The rear of a robot's base is an open box that holds air valves and wiring. One part has to close it, carry the sockets and leave access. Coordinates are from the middle of the box's face.

- Box face: 180 mm high, 552 mm wide at the bottom and 543 mm at the top, opening 514 x 152 mm. M6 threads at x -262, -66, 128 and 262, y ±83. A rubber gasket lies between.
- Power socket, 400 V, at x 170, y 0: its body passes a 35 x 82 mm opening; four M4 screws at ±16 and ±51.5 mm from its middle.
- Signal socket at x 228, y -34: 20 mm thread, nut behind.
- The base's six earth screws, M6, are inside the box, and each already holds a lead.
- Two removable covers, 172 x 150 mm, at x -158 and 28. Each has four M6 screws at ±76 and ±65 mm. Hands must reach the valves behind them.
- Nothing behind the covers' screws can hold a nut.
- Dusty hall; plugs are pulled often.
- 400 a year.

With no room for nuts, the part has to hold its own threads. That sets the thickness: 6 mm of S235 gives the M6 cover screws six turns and the M4 socket screws more than eight. It also stays flat on the gasket and stiff when a plug is pulled.

All openings lie in one plane, so the plate is laser cut, and only the twelve threads are drilled and tapped. It measures 546 x 178 mm. That is just inside the box's outline at the bottom; near the top, where the box narrows, the plate and its gasket stand up to 1.6 mm past each side, and the gasket still bears on 14 mm of its 16 mm width.

The two access windows are 136 x 114 mm. That leaves each cover 18 mm of overlap all round for its seal, and a 50 mm web between the windows. The signal socket's hole has 0.4 mm of play. The cut edges are broken because hands reach through them, and powder coating keeps off rust.

The coating and the gasket part the plate from the base, so without an earth lead of its own a loose 400 V wire in the box could make it live. An M6 stud, 16 mm long, is therefore welded to its inner face at x 130, y 0, for a 4 mm2 earth lead to the base, held by a lock washer and nut. It stands 34 mm from the edge of the nearer window, through which the nut can be reached. The six earth screws in the base are taken, and earth leads must not share one, so the base's designer is asked for a seventh in the box: M6, 12 mm deep, on bare machined iron. No 400 V goes on before that lead is in place. The stud, its foot and all threads stay free of coating.

The part in OpenSCAD (millimetres):

```openscad
// Connector plate.

$fn = 96;
eps = 0.01;

CLEARANCE = 6.6;  // M6
PLATE_SIZE = [546, 178];
PLATE_T = 6;
PLATE_SCREWS = [for (x = [-262, -66, 128, 262], y = [-83, 83]) [x, y]];
HATCH_SIZE = [172, 150];
HATCH_XS = [-158, 28];
HATCH_SCREWS = [for (x = [-76, 76], y = [-65, 65]) [x, y]];
HATCH_SCREW_D = 6;
POWER_SOCKET_AT = [170, 0];
SIGNAL_SOCKET_AT = [228, -34];
SIGNAL_SOCKET_D = 20;
POWER_CUTOUT = [35, 82];  // size 16 B housing
POWER_SCREWS = [for (x = [-16, 16], y = [-51.5, 51.5]) [x, y]];
POWER_SCREW_D = 4;
EARTH_STUD_AT = [130, 0];
EARTH_STUD = [6, 16];  // M6: diameter, length; welded to the inner face, and kept free of coating

HATCH_WINDOW = [for (size = HATCH_SIZE) size - 36];
HATCH_SPOTS = [for (middle = HATCH_XS, p = HATCH_SCREWS) [middle + p[0], p[1]]];
POWER_SPOTS = [for (p = POWER_SCREWS) POWER_SOCKET_AT + p];


module oblong(size, radius) {
    offset(r = radius)
        square([size[0] - 2 * radius, size[1] - 2 * radius], center = true);
}

module holes(d, spots) {
    for (p = spots)
        translate(p) circle(d = d);
}

module connector_plate_outline() {
    difference() {
        oblong(PLATE_SIZE, 5);
        holes(CLEARANCE, PLATE_SCREWS);

        // windows
        for (x = HATCH_XS)
            translate([x, 0]) oblong(HATCH_WINDOW, 12);
        translate(POWER_SOCKET_AT) oblong(POWER_CUTOUT, 2);
        translate(SIGNAL_SOCKET_AT) circle(r = SIGNAL_SOCKET_D / 2 + 0.2);

        // hatch screws
        holes(HATCH_SCREW_D, HATCH_SPOTS);
        // socket screws
        holes(POWER_SCREW_D, POWER_SPOTS);
    }
}

union() {
    linear_extrude(height = PLATE_T) connector_plate_outline();
    translate([EARTH_STUD_AT[0], EARTH_STUD_AT[1], -EARTH_STUD[1]])  // it points into the box
        cylinder(d = EARTH_STUD[0], h = EARTH_STUD[1] + eps);
}
```
